Each folding arm of our spray drone is locked by a cross pin, and that pin is your job.

The arm's root is a tongue 20 mm wide, between two cheeks that reach from 10.7 to 15 mm either side of the middle. The pin lies across all three, 22 mm from the arm's pivot. It slides 7 mm along the arm in a slot 6.45 mm high in the tongue, and drops into notches 6.75 mm high in the cheeks. A coil spring in a 7 mm bore through the tongue's middle pushes on it.

A finger knob goes on each end: 12 mm across, tapped M4, 11.5 mm long. The knobs must run close to the cheeks' outer faces and keep the pin centred.

Lift doesn't load the pin. A hard landing throws the arm down with about 30 N m about the pivot. Expect rain, grit and fertiliser. We need 800 a year.

30 N m at 22 mm is 1.36 kN, half to each cheek. The spring's bore is hardly higher than the slot and takes only the middle 2.7 mm of its face, so the tongue bears on the pin from 1.4 to 10 mm either side, and the lever to the middle of a cheek is about 7.2 mm. That bends the pin with 4.9 N m; over 25 mm³ it is about 195 MPa, which stainless 303 bears: even annealed, it yields at about 240 MPa. It also turns well and needs no plating that could wear off in the slot.

I start from ground 6.35 mm bar, so the sliding surface comes finished, with 0.1 mm of play in the slot. Only the ends are turned.

The full diameter is 30.4 mm long. With the knobs tight on its shoulders, each clears its cheek by 0.2 mm, and together they keep the pin in the middle.

Each end is an M4 stud, 9 mm long. A 3 mm neck, 1.2 mm long, at its root lets the thread run out, so the knob seats squarely.

The part in build123d (millimetres):

```python
"""Latch pin. A stud at each end takes a knob."""

from build123d import *

BRACKET_W = 30
LATCH_D = 6.35
LATCH_PLAY = 0.2
LATCH_L = BRACKET_W + 2 * LATCH_PLAY  # between the knobs, which overlap the cheeks over all their travel and keep the pin in the middle
KNOB_THREAD = 4
STUD_L, STUD_NECK, STUD_RELIEF = 9, 3, 1.2
LEAD_IN = 0.5


def turned(points, plane=Plane.XZ):
    """Half a section, as a sketch to revolve."""
    with BuildSketch(plane) as half:
        with BuildLine():
            Polyline(*points, close=True)
        make_face()
    return half.sketch


stud, neck, shoulder = KNOB_THREAD / 2, STUD_NECK / 2, LATCH_L / 2
end = [(LATCH_D / 2, shoulder), (neck, shoulder), (neck, shoulder + STUD_RELIEF), (stud, shoulder + STUD_RELIEF), (stud, shoulder + STUD_L - LEAD_IN),
       (stud - LEAD_IN, shoulder + STUD_L), (0, shoulder + STUD_L)]
with BuildPart() as pin:
    revolve(turned([*[(r, -z) for r, z in end[::-1]], *end]), Axis.Z)

result = pin.part
```
